- One of four hangers between a drone's nose and the rubber balls that carry its camera gimbal. Depths are below the nose's underside.
- Nose: 3 mm thick in all, with a 3.4 mm hole for an M3 × 10 screw from above.
- Ball: hollow. Its neck, 9.6 mm in bore, begins at depth 36 and is held in a plate with a 13 mm hole.
- Ball's floor: 3 mm thick, its upper face at 57, with a 6 mm hole. It must be gripped so that it holds in push and pull. An M3 × 6 screw and a washer, 15 mm wide and 0.8 thick, come from below.
- The plate must be free to move 2 mm sideways and 3 mm up.
- Load per hanger: 6 N in any direction.
- Outdoors. 400 a year.

Everything on this post is round, so it is turned from 10 mm bar of 6061 and anodised. It is 60 mm long.

The upper 32 mm keep the full diameter and end 4 mm above the ball's neck, which leaves the plate its upward travel. Then the post narrows to a 5 mm waist, with 2.3 mm of air all round in the neck. Bending there is 6 N × 25.5 mm / 12.3 mm³ = 12 MPa.

Below the waist a 10 mm collar rests on the ball's floor. It is slightly wider than the neck, and the rubber stretches over it. A 6 mm spigot passes through the floor and is 2.5 mm long, so the washer squeezes the 3 mm rubber by 0.5 mm and then seats on metal. If the rubber tears, the washer can't pass the plate's 13 mm hole.

The M3 threads are 8 mm deep above and 6 mm below.

The part in FreeCAD (millimetres):

```python
"""Gimbal post. Hangs from a nose rib at z = 0."""

import FreeCAD as App
import Part
from FreeCAD import Vector

PITCH = {2.5: 0.45, 3: 0.5, 4: 0.7, 5: 0.8, 6: 1.0}
TAP_DRILL = {2.5: 2.05, 3: 2.5, 4: 3.3, 5: 4.2, 6: 5.0}
LEAD = 0.5  # lead-in chamfer on the collar's lower edge
ARM_Z = 460
FRAME_GAP = 42
PLATE_T = 2
FLOOR_Z = ARM_Z - FRAME_GAP / 2
BELLY_Z = FLOOR_Z - PLATE_T
THREAD_DEPTH = 8
GIMBAL_Z = 220
RIB_WALL = 1
SPIDER_Z = 174
SPIDER_T = 4
DAMPER_DROP = 18
DAMPER_LIP = (16, 2)
POST_D, POST_WAIST, POST_LIFT, FOOT_THREAD = 10, 5, 4, 6  # the waist stands free in the ball's neck as a safety pin
POST_COLLAR, POST_SPIGOT = 3.5, (6, 2.5)  # a washer clamps the ball's floor under the collar, so that it holds in pull as in push
DOWN = Vector(0, 0, -1)
UP = Vector(0, 0, 1)


def drill(shape, d, depth, start, direction):
    """A hole from the start point along the direction."""
    return shape.cut(Part.makeCylinder(d / 2, depth, start, direction))


def tap(shape, m, depth, start, direction):
    """A blind thread, and its core hole three pitches deeper."""
    shape = drill(shape, m, depth, start, direction)
    return drill(shape, TAP_DRILL[m], depth + 3 * PITCH[m], start, direction)


def half_section(points):
    """The (radius, z) outline of a round piece, ready to revolve."""
    corners = [Vector(x, 0, z) for x, z in points]
    return Part.Face(Part.makePolygon(corners + corners[:1]))


POST_TOP = BELLY_Z - RIB_WALL
POST_L = POST_TOP - GIMBAL_Z - SPIDER_Z + DAMPER_DROP
POST_SHOULDER = POST_L - DAMPER_DROP - SPIDER_T - DAMPER_LIP[1] - POST_LIFT

r, waist, spigot, under = POST_D / 2, POST_WAIST / 2, POST_SPIGOT[0] / 2, POST_SPIGOT[1] - POST_L
section = half_section([(0, 0), (r, 0), (r, -POST_SHOULDER), (waist, -POST_SHOULDER), (waist, under + POST_COLLAR), (r, under + POST_COLLAR),
                        (r, under + LEAD), (r - LEAD, under), (spigot, under), (spigot, -POST_L), (0, -POST_L)])
post = section.revolve(Vector(0, 0, 0), Vector(0, 0, 1), 360)
post = tap(post, 3, THREAD_DEPTH, Vector(0, 0, 0), DOWN)
post = tap(post, 3, FOOT_THREAD, Vector(0, 0, -POST_L), UP)

result = post
Part.show(result)
```
